Coolant must not get under the lid of a sheet-metal cover that houses valves and motor plugs. Design the seal between lid and cover.

From one corner of the cover's top, the land is 131 mm (x) by 288 mm (y). The opening in it runs from x 18 to 111 and from y 20 to 268. M6 screws pass through at x 11, 67 and 123 for y 9 and 279, and at x 11 and 123 for y 144. The lid is 2 mm sheet; it sits 1.3 mm above the land, set only by how far the screws are turned in. Their tapped holes open into the cover, so the threads take sealant. It is opened for service now and then, and the seal should survive that. Oil mist and coolant reach it. 300 a year.

A thin lid held by eight screws can't press hard, so the seal has to be soft. Closed-cell NBR foam suits that: it gives under light pressure, takes up no coolant, stands oil and springs back when the lid is opened.

At 2 mm thick it is squeezed to the 1.3 mm gap, by 35%, which leaves some spring to follow a lid that bows between screws. Nothing solid stops the lid, so turn the screws in evenly, and only until the gap is 1.3 mm: tightened hard, they crush the foam around them and bow the lid up in between. Renew the sealant on their threads whenever the lid has been off, as the gasket can't stop coolant that runs down a screw.

It is one closed frame, 131 × 288 mm with an 18 mm rim, so there are no joints to leak. The rim doesn't overhang the opening, where it could be caught by hands or cables. The 6.6 mm holes leave at least 3.7 mm of foam on every side, and the inner corners are rounded to 5 mm so they don't tear. A knife plotter cuts it from sheet and needs no die at this volume. Don't laser-cut it: most such foam contains PVC, which gives off hydrogen chloride.

CAD program (CadQuery, mm):

```python
"""Top gasket. The corner that the brief measures from is at x -340, y 12; the land is at z 0."""

import cadquery as cq

CLEAR = {5: 5.5, 6: 6.6, 8: 9, 10: 11}
LEFT = -135
FLANGE_T = 8
FRAME_RIM = 16
GASKET_T = 2
COVER_X = (-340, LEFT - FLANGE_T)
COVER_Y = (12, 300)
STEP_X = -209
TOP_SCREWS = [(x, y) for x in (-329, -273, -217) for y in (21, 291)] + [(x, 156) for x in (-329, -217)]


def panel(us, vs, thickness, radius=0, rim=0, holes=(), hole_d=CLEAR[6]):
    """A rectangle between two pairs of limits; with a rim, a frame."""
    w, h = us[1] - us[0], vs[1] - vs[0]
    centre = (sum(us) / 2, sum(vs) / 2, 0)
    body = cq.Workplane("XY", origin=centre).rect(w, h).extrude(thickness)
    if radius:
        body = body.edges("|Z").fillet(radius)
    if rim:
        window = (
            cq.Workplane("XY", origin=centre)
            .rect(w - 2 * rim, h - 2 * rim)
            .extrude(thickness)
            .edges("|Z")
            .fillet(5)
        )
        body = body.cut(window)
    if holes:
        body = body.cut(cq.Workplane("XY").pushPoints(holes).circle(hole_d / 2).extrude(thickness))
    return body


thickness = GASKET_T

result = panel((COVER_X[0], STEP_X), COVER_Y, thickness, 2, FRAME_RIM + 2, TOP_SCREWS)
```
